Design the soft tread of a mecanum wheel's roller. The wheel has nine rollers and must roll on an 80 mm circle without bumps. Each roller's axle is tilted 45 degrees to the wheel's axis and passes it at 32.75 mm. Every roller carries the wheel for 40 degrees before the next takes over.

The tread sits on a nylon spool with a body 6 mm across and 32 mm long, between flanges 9.5 mm across. It has to stay on the spool for good, and the flanges must not touch the floor. Load is 22 N, with up to 18 N of push along the axle, on hard indoor floors that should not be scratched. We need 36,000 a year.

The middle diameter follows from the circle: 2 x (40 - 32.75) = 14.5 mm. Away from the middle the slanted axle moves further from the wheel's axis, so the tread must thin towards its ends. An arc down to 11 mm at the ends keeps the rolling height within 0.05 mm over the full 40 degrees. Near the handover the roller runs on its end edge for the last two degrees or so.

TPE grips the floor without scratching it and can be injection moulded straight over the spool, which saves a fitting step. It fills the 32 mm between the flanges, so they hold it lengthwise. The flanges then clear the floor by about 0.5 mm at the handover, to be tested under load. The rubber is 4.25 mm thick in the middle and 2.5 mm at the ends, enough for the melt to run along the spool from one end.

CAD program (FreeCAD, mm):

```python
"""Roller tread."""

import FreeCAD as App
import Part
from FreeCAD import Vector

TREAD_D, TREAD_END_D, TREAD_L = 14.5, 11, 32  # this barrel keeps the wheel's outline round
CORE_D = 6

bottom_outer = Vector(TREAD_END_D / 2, 0, -TREAD_L / 2)
top_outer = Vector(TREAD_END_D / 2, 0, TREAD_L / 2)
top_inner = Vector(CORE_D / 2, 0, TREAD_L / 2)
bottom_inner = Vector(CORE_D / 2, 0, -TREAD_L / 2)

profile = Part.Wire([
    Part.Arc(bottom_outer, Vector(TREAD_D / 2, 0, 0), top_outer).toShape(),
    Part.LineSegment(top_outer, top_inner).toShape(),
    Part.LineSegment(top_inner, bottom_inner).toShape(),
    Part.LineSegment(bottom_inner, bottom_outer).toShape(),
])
tread = Part.Face(profile).revolve(Vector(0, 0, 0), Vector(0, 0, 1), 360)

result = tread
Part.show(result)
```
